This is the middle housing of a sealed, fanless 850 W servo motor. Stations run rearward from the motor's mounting face; angles are seen from behind, anticlockwise from the right.

- Spans stations 12 to 110, inside a 130 mm square. Mounting bolts pass its corners at radius 72.5.
- Holds a steel stator stack, 120.09 mm across, at stations 42 to 90, against 13.8 N m, hot or cold. It sheds about 86 W.
- Front spigot 119.96 mm, to station 18; rear spigot 117.96 mm, from 104.5. Both carry O-rings.
- At each end, four M6 screws at radius 66, at 30° and every 90°, reaching up to 11 mm in.
- On top, 65 mm above the axis: a 42 mm square box centred at station 86, with four M3 screws 27 mm apart reaching 3.8 mm in; a 14 mm grommet at station 95; an M4 earth lug at station 75.5, 3 mm left of centre as seen from behind.
- Coolant spray; 20,000 a year.

The section is the same from end to end, so I extrude it in 6063-T6 with thirteen fins a side, then saw, bore, tap and paint it. About 3 mm of wall stays behind the fins. The channels over the side screws are only 2 mm deep, to leave metal around the threads.

The bore is 120 mm for the stack and 118 mm behind it; the step stops the stack at station 90. The 0.09 mm of interference vanishes when the frame is hot. Epoxy then fills the joint and cures, so the frame grips at any lower heat. Two 12 mm lands hold the stack, and a recess 0.1 mm deep between them keeps the epoxy. Both mouths are chamfered to lead the O-rings in.

The M6 threads are 13 mm deep. The M3 holes stop at 5.4 mm, since a hole through the wall would let coolant run down its screw into the motor. The earth lug lies on a milled pad, 0.2 mm deep, kept free of paint. The earth hole may go through, as it lies inside the sealed box. But it opens into the recess for the epoxy, which would fill its thread and creep onto the pad. An M4 x 4 set screw, wrapped in PTFE tape to stand the cure at 150 °C and sunk 0.5 mm below the pad, must close it until the epoxy has cured.

The part in CadQuery (millimetres):

```python
"""Frame."""

import math
import cadquery as cq

FLANGE = 130
FLANGE_T = 12
HALF = FLANGE / 2
CORNER_R = 66
CORNER_ANGLE = 30
PITCH = {2: 0.4, 2.5: 0.45, 3: 0.5, 4: 0.7, 5: 0.8, 6: 1}
TAP_ROOM = 1.6  # pitches drilled under a blind thread
FRAME_END, SHELL_R = 110, 64
LENGTH = FRAME_END - FLANGE_T
TOP_W, TOP_FOOT = 80, (41.5, 48)  # the blocks above and below
SIDE_W, SIDE_FOOT = 74, (50, 39)  # the finned blocks
FINS, FIN_PITCH, FIN_T, FIN_ROOT_R, FIN_BOSS_X = 13, 6, 2, 63.5, 63
FLUTES, FLUTE_PITCH, FLUTE_TOP, FLUTE_R = 6, 2.2, 62, 0.6
SHOULDER_FLUTES, SHOULDER_FLUTE_ANGLE, SHOULDER_FLUTE_STEP = 4, 40.5, 2  # on the round between two blocks
TOP_GROOVES, TOP_GROOVE_W, TOP_GROOVE_DEPTH = (31, 36), 3, 2  # along both edges of the top and of the bottom
STATOR_BORE_D, REAR_BORE_D = 120, 118
CORNER_THREAD, BOX_THREAD = 13, 4.6  # blind, so that no screw opens a way past a seal
LEAD_HOLE_D = 14
LEAD_HOLE_Z = 95
BOND_LAND, BOND_DEPTH = 12, 0.1  # a land under each end of the stack, and between them a recess for epoxy
EARTH_AT, EARTH_ANGLE = (-3, 75.5), 30  # x and station of the earth screw
EARTH_PAD_W, EARTH_PAD_L, EARTH_PAD_DEPTH = 9.5, 8, 0.2  # milled and kept free of paint, so that the lug lies on bare metal
STACK_Z, SHEETS, SHEET_T = 42, 96, 0.5
STACK = SHEETS * SHEET_T
STACK_END = STACK_Z + STACK
BOX_Z = 86
POWER_SHELL = (28.6, 35, 27, 25.4)  # receptacle on the box, MS3102A18-10P: thread, flange, hole spacing, rear body


def polar(radius, angle):
    return radius * math.cos(math.radians(angle)), radius * math.sin(math.radians(angle))


def circle_of(radius, count, start=0):
    return [polar(radius, start + k * 360 / count) for k in range(count)]


def square_of(side):
    return [(x * side / 2, y * side / 2) for x, y in ((1, 1), (-1, 1), (-1, -1), (1, -1))]


def station(z):
    return cq.Workplane("XY", origin=(0, 0, z))


def top_face(height):
    """A level plane above the axis; its y runs toward the flange."""
    return cq.Workplane(cq.Plane((0, height, 0), (1, 0, 0), (0, 1, 0)))


def mirrored(points):
    """An outline from its half above the x axis."""
    return [(x, -y) for x, y in points] + points[::-1]


def in_quarters(x, y):
    return [(x, y), (-x, y), (x, -y), (-x, -y)]


def tap_drill_depth(size, thread):
    return round(thread + TAP_ROOM * PITCH[size], 1)


CORNER_SCREWS = circle_of(CORNER_R, 4, CORNER_ANGLE)
BOX_SCREWS = [(x, BOX_Z + z) for x, z in square_of(POWER_SHELL[2])]


def frame_body():
    """The cross that the frame and both brackets share, relieved at the corners for the mounting bolts."""
    body = station(FLANGE_T).circle(SHELL_R).extrude(LENGTH)
    for tip, foot in (((TOP_W / 2, HALF), TOP_FOOT), ((HALF, SIDE_W / 2), SIDE_FOOT)):
        quarter = sorted([tip, foot], key=lambda p: -p[0])
        points = mirrored([(-x, y) for x, y in quarter] + quarter[::-1])
        body = body.union(station(FLANGE_T).polyline(points).close().extrude(LENGTH))
    body = body.union(station(FLANGE_T).pushPoints(CORNER_SCREWS).circle(6.5).extrude(LENGTH))
    body = body.edges("|Z").filter(lambda e: abs(e.Center().x) < HALF - 1).fillet(1.5)
    return body.edges("|Z").filter(lambda e: abs(e.Center().x) > HALF - 0.1).fillet(0.6)


def frame_extrusion():
    """The extruded section."""
    slots = []
    for k in range(FINS - 1):
        y = (k - (FINS - 2) / 2) * FIN_PITCH
        over_screw = abs(y - CORNER_SCREWS[0][1]) <= FIN_PITCH + 0.1
        floor = FIN_BOSS_X if over_screw else math.sqrt(FIN_ROOT_R**2 - (abs(y) - 1) ** 2)
        slots += [(floor + 10, y), (-floor - 10, -y)]
    body = frame_body().cut(
        station(FLANGE_T).pushPoints(slots).rect(20, FIN_PITCH - FIN_T).extrude(LENGTH).edges("|Z").fillet(0.8)
    )
    body = (
        body.edges("|Z")
        .filter(lambda e: abs(e.Center().x) > HALF - 0.01 and abs(e.Center().y) < SIDE_W / 2 - 1)
        .fillet(0.5)
    )

    flutes = []
    for k in range(FLUTES):  # fine ribs on the flanks of the blocks
        y = FLUTE_TOP - k * FLUTE_PITCH
        x = TOP_W / 2 + (TOP_FOOT[0] - TOP_W / 2) * (HALF - y) / (HALF - TOP_FOOT[1]) + FLUTE_R / 2
        flutes += in_quarters(x, y)
    for k in range(SHOULDER_FLUTES):
        flutes += in_quarters(*polar(SHELL_R + FLUTE_R / 2, SHOULDER_FLUTE_ANGLE + k * SHOULDER_FLUTE_STEP))
    body = body.cut(station(FLANGE_T).pushPoints(flutes).circle(FLUTE_R).extrude(LENGTH))

    grooves = [p for x in TOP_GROOVES for p in in_quarters(x, HALF)]
    return body.cut(
        station(FLANGE_T)
        .pushPoints(grooves)
        .rect(TOP_GROOVE_W, 2 * TOP_GROOVE_DEPTH)
        .extrude(LENGTH)
        .edges("|Z")
        .fillet(0.8)
    )


FRAME_BORE = [(STATOR_BORE_D / 2 + 0.5, FLANGE_T), (STATOR_BORE_D / 2, FLANGE_T + 1.2), (STATOR_BORE_D / 2, STACK_END), (REAR_BORE_D / 2, STACK_END),
              (REAR_BORE_D / 2, FRAME_END - 1.2), (REAR_BORE_D / 2 + 0.5, FRAME_END)]
BOND_RECESS = [(STATOR_BORE_D / 2, STACK_Z + BOND_LAND), (STATOR_BORE_D / 2 + BOND_DEPTH, STACK_Z + BOND_LAND + 0.5),
               (STATOR_BORE_D / 2 + BOND_DEPTH, STACK_END - BOND_LAND - 0.5), (STATOR_BORE_D / 2, STACK_END - BOND_LAND)]
EARTH_PAD_MIDDLE = tuple(a + b for a, b in zip(EARTH_AT, polar(EARTH_PAD_L / 2, EARTH_ANGLE)))

frame = frame_extrusion().cut(
    cq.Workplane("XZ")
    .polyline([(0, FLANGE_T), *FRAME_BORE[:2], *BOND_RECESS, *FRAME_BORE[2:], (0, FRAME_END)])
    .close()
    .revolve(360, (0, 0, 0), (0, 1, 0))
)
for z, way in ((FLANGE_T, 1), (FRAME_END, -1)):
    for radius, depth in ((3, CORNER_THREAD), (2.5, CORNER_THREAD + 3)):
        frame = frame.cut(station(z).pushPoints(CORNER_SCREWS).circle(radius).extrude(way * depth))
for diameter, depth, places in (
    (LEAD_HOLE_D, 12, [(0, LEAD_HOLE_Z)]),
    (4, 12, [EARTH_AT]),
    (3, BOX_THREAD, BOX_SCREWS),
    (3 - PITCH[3], tap_drill_depth(3, BOX_THREAD), BOX_SCREWS),
):
    frame = frame.cut(top_face(HALF).pushPoints([(x, -z) for x, z in places]).circle(diameter / 2).extrude(-depth))
frame = frame.cut(
    top_face(HALF)
    .center(EARTH_PAD_MIDDLE[0], -EARTH_PAD_MIDDLE[1])
    .slot2D(EARTH_PAD_L + EARTH_PAD_W, EARTH_PAD_W, -EARTH_ANGLE)
    .extrude(-EARTH_PAD_DEPTH)
)

result = frame
```
